Design the pin on which a drone's arm folds. The fixed side has two lugs, 28.4 mm apart inside and 41 mm across outside. The arm's tongue sits between them and bears on the pin over the middle 24.4 mm. A 2 mm friction washer fills the space on each side. All bores are reamed to 7 mm, and the lugs can be countersunk.

In flight the tongue pulls the pin sideways with up to 5.3 kN. The lugs must also be drawn together onto the washers with 2 kN, adjustable with a key from outside, because this friction holds the folded arm. Nothing may stand out beyond the lugs. The joint works outdoors in dust and spray and is folded several times a day. 800 a year.

The pin has to be an axle and a tie at once. It is tapped M4 at both ends, and countersunk screws seat in the lugs. Tightening them draws the lugs onto the washers, and the heads stay flush.

For that the pin must be shorter than the lugs: 35.8 mm, so each end lies 2.6 mm below the outer face. A 4.2 mm relief, 2.2 mm deep, clears the thread's run-out under the head.

Bending settles the material. Each lug holds half the pull 15.9 mm from the pin's middle, and each half of the tongue, bearing evenly, pulls at 6.1 mm: 2650 × 9.8 = 26 N m. The solid middle of 6.96 mm has a modulus of 33.1 mm³, so bending makes about 785 MPa. The tie's 2 kN over 38 mm² adds 53, about 840 MPa in all. Soft stainless would yield. The pin is turned and tapped in 420 stainless, hardened to 48 HRC, then ground to 6.96 mm for 0.04 mm of play.

The part in build123d (millimetres):

```python
"""Hinge pin."""

from math import radians, tan
from build123d import *

M2, M25, M3, M4, M5 = 2, 2.5, 3, 4, 5
M3_CLEAR = 3.2
M4_CLEAR = 4.2
PITCH = {M2: 0.4, M25: 0.45, M3: 0.5, M4: 0.7, M5: 0.8}
DRILL_POINT = 140
DRILL_PAST = 1.5
PIN_PLAY = 0.04
HINGE_PIN = 7
HINGE_W = 41
PIN_TAP = {M3: 5.5, M4: 9}
PIN_SUNK = {M3: 2, M4: 2.6}  # a pin's end under the lug's outer face
PIN_RELIEF = {M3: (M3_CLEAR, 1.5), M4: (M4_CLEAR, 2.2)}  # takes the screw's thread run-out, so that its head seats in the lug
SIDES = (-1, 1)
HIGH = (Align.CENTER, Align.CENTER, Align.MAX)


def facing(point, way):
    """The place at a point whose z points that way: out of a hole, or toward a screw's head."""
    return Plane(origin=point, z_dir=way).location


def drilled(places, d, depth):
    with Locations(*places):
        Cylinder(d / 2, depth, align=HIGH, mode=Mode.SUBTRACT)


def tapped(places, d, depth):
    """Blind threads, with the tap drill running on under them."""
    core = (d - PITCH[d]) / 2
    drilled(places, d, depth)
    drilled(places, 2 * core, depth + DRILL_PAST)
    with Locations(*[p * Pos(0, 0, -depth - DRILL_PAST) for p in places]):
        Cone(0, core, core / tan(radians(DRILL_POINT / 2)), align=HIGH, mode=Mode.SUBTRACT)


d = HINGE_PIN
width = HINGE_W
screw = M4

length = width - 2 * PIN_SUNK[screw]
with BuildPart() as part:
    Cylinder((d - PIN_PLAY) / 2, length)
    chamfer(part.edges().filter_by(GeomType.CIRCLE), 0.3)
    ends = [facing((0, 0, s * length / 2), (0, 0, s)) for s in SIDES]
    drilled(ends, *PIN_RELIEF[screw])
    tapped(ends, screw, PIN_TAP[screw])

result = part.part
```
